This plate is the front wall of a sculpture's drive station; a second plate stands 26 mm behind it. From the midpoint between the two wing shoulders, x to the right seen from the front and z up, it carries crankshaft bearings at (±38, 20) and the drive pinion's nose bearing at (12.0, 61.6), all 13 mm outside with a 15 mm flange. The crank bearings go in from the front, the pinion's from behind. Shoulder pins with 6.47 mm spigots, 0.9 mm long, sit at (±110, 0) and take countersunk M4 screws. Spacers with 5.97 mm spigots sit at (0, 40) and (0, -10), and a cross bar takes M3 screws at x = ±16 and ±56, z = 79. The pinion bearing sees up to 126 N. Twelve are needed a year, beside plates for other stations that differ only in lacking the pinion bearing and using a spacer at z = 55 instead of 40.

The gears need true centre distances, so all three bearing seats are bored in one set-up after the outline is cut by laser. 3 mm of 6061-T6 gives the M3 threads six turns and takes the shoulder screws' countersinks, with straight metal left for the 0.9 mm spigots.

The seats are 12.99 mm for a light press. The pinion's seat has a lead-in on the rear face too, since its bearing enters there.

The outline follows the loads: a lobe of 10 mm radius round each shoulder, a bowed lower edge and a tab for the cross bar, 240 mm wide in all. Windows lighten it and leave a 13 mm band along the outer edges. The pinion seat keeps about 4 mm of metal to the nearest hole, the one at z = 55.

The hole at z = 55 stays empty here. Keeping it lets one blank and one drilling pattern serve the other stations' plates.

The part in CadQuery (millimetres):

```python
"""Pinion plate."""

import math
import cadquery as cq

SHOULDER_X = 110
CRANK_X, CRANK_Z = 38, 20
LEAD = 0.3  # lead-in chamfer
M3 = 3
M4 = 4
SINK = 2.24  # head of an ISO 10642 screw, in diameters
BEARING_OD = 13
BEARING_SEAT = BEARING_OD - 0.01  # 13 M7
PLATE_T = 3
PLATE_LOBE = 10  # radius round a shoulder pivot
PLATE_KEEL = -25.5  # lowest point of the bowed edge
PLATE_KNEE = (75, 62)  # top of the slanted edge
PLATE_TAB_X, PLATE_TOP = 60, 84
PLATE_RIM = 13  # metal outside a side window
SIDE_WINDOW = ((17, -12), (76, 35))  # inner and upper corner, before rounding
MID_WINDOW = (33, 17.5, -6)  # half width, top, bottom, before rounding
SLOT_X, SLOT_L, SLOT_W = 38, 21, 2  # tie slots under the cross bar
SPACER_Z = (55, 40, -10)  # the drive station takes the second place instead of the first
SPACER_SPIGOT = 6
SHOULDER_SPIGOT = 6.5
BAR_SCREW_X, BAR_SCREW_Z = (-56, -16, 16, 56), 79
MODULE = 1
GEAR_TEETH = 76
PINION_TEETH = 22
PINION_ANGLE = 122  # from the right crankshaft
PINION_REACH = MODULE * (GEAR_TEETH + PINION_TEETH) / 2
PINION_X = CRANK_X + PINION_REACH * math.cos(math.radians(PINION_ANGLE))
PINION_Z = CRANK_Z + PINION_REACH * math.sin(math.radians(PINION_ANGLE))


def sin(degrees):
    return math.sin(math.radians(degrees))


def cos(degrees):
    return math.cos(math.radians(degrees))


def polar(radius, degrees, centre=(0, 0)):
    return (centre[0] + radius * cos(degrees), centre[1] + radius * sin(degrees))


def heading(a, b):
    return math.degrees(math.atan2(b[1] - a[1], b[0] - a[0]))


def near(point):
    """Selects the upright edge at a corner of the plate's outline or windows."""
    return cq.selectors.NearestToPointSelector((*point, PLATE_T / 2))


def countersink(mouth, x, y):
    """A mouth of 90 degrees, to be sunk into the rear face."""
    return cq.Workplane(obj=cq.Solid.makeCone(mouth / 2, 0, mouth / 2, cq.Vector(x, y, 0)))


def plate_blank():
    lobe = (SHOULDER_X, 0)
    bow = (SHOULDER_X**2 + PLATE_KEEL**2 - PLATE_LOBE**2) / (2 * (-PLATE_KEEL - PLATE_LOBE))  # radius of the bowed edge
    centre = (0, PLATE_KEEL + bow)
    slant = heading(lobe, PLATE_KNEE) - math.degrees(math.acos(PLATE_LOBE / math.dist(lobe, PLATE_KNEE)))
    low, high = polar(PLATE_LOBE, heading(centre, lobe), lobe), polar(PLATE_LOBE, slant, lobe)

    inner, upper = SIDE_WINDOW
    rise = heading(inner, upper)
    rim = polar(-PLATE_RIM, slant, PLATE_KNEE)
    reach = ((rim[0] - inner[0]) * cos(slant) + (rim[1] - inner[1]) * sin(slant)) / cos(rise - slant)
    apex = polar(reach, rise, inner)
    window = (
        cq.Workplane("XY")
        .polyline([apex, polar(-100, rise, apex), polar(-100, slant + 90, apex)])
        .close()
        .extrude(PLATE_T)
        .intersect(cq.Workplane("XY").center(*centre).circle(bow - PLATE_RIM).extrude(PLATE_T))
        .edges(near(apex))
        .fillet(8)
        .edges(near(inner))
        .fillet(5)
        .edges(near(lobe))
        .fillet(3)
    )

    half, top, bottom = MID_WINDOW
    middle = (
        cq.Workplane("XY")
        .polyline([(0, bottom), (half, top), (-half, top)])
        .close()
        .extrude(PLATE_T)
        .edges("|Z and <Y")
        .fillet(10)
        .edges("|Z and >Y")
        .fillet(3)
    )

    return (
        cq.Workplane("XY")
        .moveTo(-low[0], low[1])
        .threePointArc((0, PLATE_KEEL), low)
        .threePointArc(polar(PLATE_LOBE, 0, lobe), high)
        .lineTo(*PLATE_KNEE)
        .lineTo(PLATE_TAB_X, PLATE_KNEE[1])
        .lineTo(PLATE_TAB_X, PLATE_TOP)
        .lineTo(-PLATE_TAB_X, PLATE_TOP)
        .lineTo(-PLATE_TAB_X, PLATE_KNEE[1])
        .lineTo(-PLATE_KNEE[0], PLATE_KNEE[1])
        .lineTo(-high[0], high[1])
        .threePointArc((-SHOULDER_X - PLATE_LOBE, 0), (-low[0], low[1]))
        .close()
        .extrude(PLATE_T)
        .edges("|Z")
        .filter(lambda e: e.Center().y > PLATE_KNEE[1] - 1)
        .fillet(1.5)
        .cut(window)
        .cut(window.mirror("YZ"))
        .cut(middle)
    )


CRANK_HOLES = [(-CRANK_X, CRANK_Z), (CRANK_X, CRANK_Z)]
SHOULDER_HOLES = [(-SHOULDER_X, 0), (SHOULDER_X, 0)]
SLOTS = [(-SLOT_X, PLATE_KNEE[1]), (SLOT_X, PLATE_KNEE[1])]
BAR_HOLES = [(x, BAR_SCREW_Z) for x in BAR_SCREW_X]


def frame_plate(bearings, spacers, tapped):
    """Drawn flat: y here is the brief's z. z = 0 is the rear face, toward the second plate, and z points to the front."""
    return (
        plate_blank()
        .faces(">Z")
        .workplane(origin=(0, 0, PLATE_T))
        .pushPoints(SLOTS)
        .slot2D(SLOT_L, SLOT_W)
        .cutThruAll()
        .pushPoints(bearings)
        .cskHole(BEARING_SEAT, BEARING_OD + 2 * LEAD, 90)  # for an F686 bearing
        .pushPoints([(0, z) for z in spacers])
        .hole(SPACER_SPIGOT)
        .pushPoints(SHOULDER_HOLES)
        .cskHole(SHOULDER_SPIGOT, SINK * M4, 90)
        .pushPoints(tapped)
        .hole(M3)
    )


plate = frame_plate([*CRANK_HOLES, (PINION_X, PINION_Z)], SPACER_Z, BAR_HOLES)
plate = plate.cut(countersink(BEARING_OD + 2 * LEAD, PINION_X, PINION_Z))  # the pinion's bearing goes in from the inner face

result = plate
```
